A small cap covers the hatch where an encoder cable enters a motor, and the joint under it must hold to IP67. Positions are from the cap's centre, with y towards the front, in mm.

- Below: a machined flat that ends at y 5.3. Beyond that edge lies a second casting, 0.5 lower.
- Hatch in the flat: 8.6 x 6.2, centred at (2.1, −1.7). A 0.3 chamfer round its mouth widens it to 9.2 x 6.8 at the flat. A plug must pass through it.
- Above: the cap, 24 x 13.2. It closes to 1.15 above the flat on solid feet, which stand round its two M2 screws at (±10, −2) and fill both rear corners beyond x ±8.3 and behind y −0.3.
- The cable's rubber bush presses down from y 2.6 forwards.
- Temperature up to 105 °C. Yearly need: 60,000.

The step between the castings would leak, so the gasket stops at y 5.2 and bears on the machined flat alone. There it is one plane face, which can be cut from 1.5 mm nitrile sheet with a rule die. Closing to 1.15 mm squeezes it by 23 %.

The outline is 22 x 11.8 mm. Its rear corners are cut back to x ±8.2, which leaves the feet 0.1 mm, so no rubber is caught under them and the cap sits level.

The window is 13 x 7.5 mm. It clears the 8.6 x 6.2 mm hatch by 0.1 mm at the nearest sides and leaves rubber at least 1.7 mm wide all round. At those sides the rubber overhangs the mouth's chamfer by 0.2 mm, so 1.5 mm of its width bears on the flat. At the front the land is 2.6 mm wide, because the bush presses there.

The model, in CadQuery:

```python
"""Encoder gasket."""

import cadquery as cq

HOUSING_L = 87
SHIELD_T = 3
SHELF = (-34, -9.2)
COVER_AT = HOUSING_L + SHIELD_T
CAP_GASKET_T = 1.5
ENC_CAP = (24, 13.2, 3.4)  # its flange
ENC_CAP_AT = ((SHELF[0] + SHELF[1]) / 2, 95.3)  # across and along the motor
ENC_HALF, ENC_END = 10.5, 6.2
ENC_WALL, ENC_FRONT_WALL = 1.3, 3.3  # of the cap; the front one reaches back over the machined flat
ENC_SCREW, ENC_SCOOP = (10, -2), 2.2
BUSH_LIP = 0.7


def scoops(x, y, radius, corners):
    """Room for the cap's feet, beyond (x, y) and its mirror images."""
    return (
        cq.Workplane("XY")
        .pushPoints([(a * (x + 10), b * (y + 10)) for a, b in corners])
        .rect(20, 20)
        .extrude(CAP_GASKET_T)
        .edges("|Z")
        .fillet(radius)
    )


ENC_FRONT = ENC_CAP[1] / 2
ENC_FOOT = 1.7


def beside_screws(radius):
    """The encoder cap's rear corners, up to that radius round each screw."""
    return scoops(ENC_SCREW[0] - radius, -ENC_SCREW[1] - radius, radius, [(-1, -1), (1, -1)])


front, rear = ENC_CAP_AT[1] - COVER_AT - 0.1, -ENC_FRONT
mouth, back = ENC_FRONT - ENC_FRONT_WALL - BUSH_LIP, ENC_WALL - ENC_END

opening = (
    cq.Workplane("XY")
    .center(0, (mouth + back) / 2)
    .rect(2 * (ENC_SCREW[0] - ENC_SCOOP - ENC_WALL), mouth - back)
    .extrude(CAP_GASKET_T)
    .edges("|Z")
    .fillet(1)
)
gasket = (
    cq.Workplane("XY")
    .center(0, (front + rear) / 2)
    .rect(2 * ENC_HALF + 1, front - rear)
    .extrude(CAP_GASKET_T)
    .edges("|Z")
    .fillet(1)
    .cut(beside_screws(ENC_FOOT + 0.1))
    .cut(opening)
)

result = gasket
```
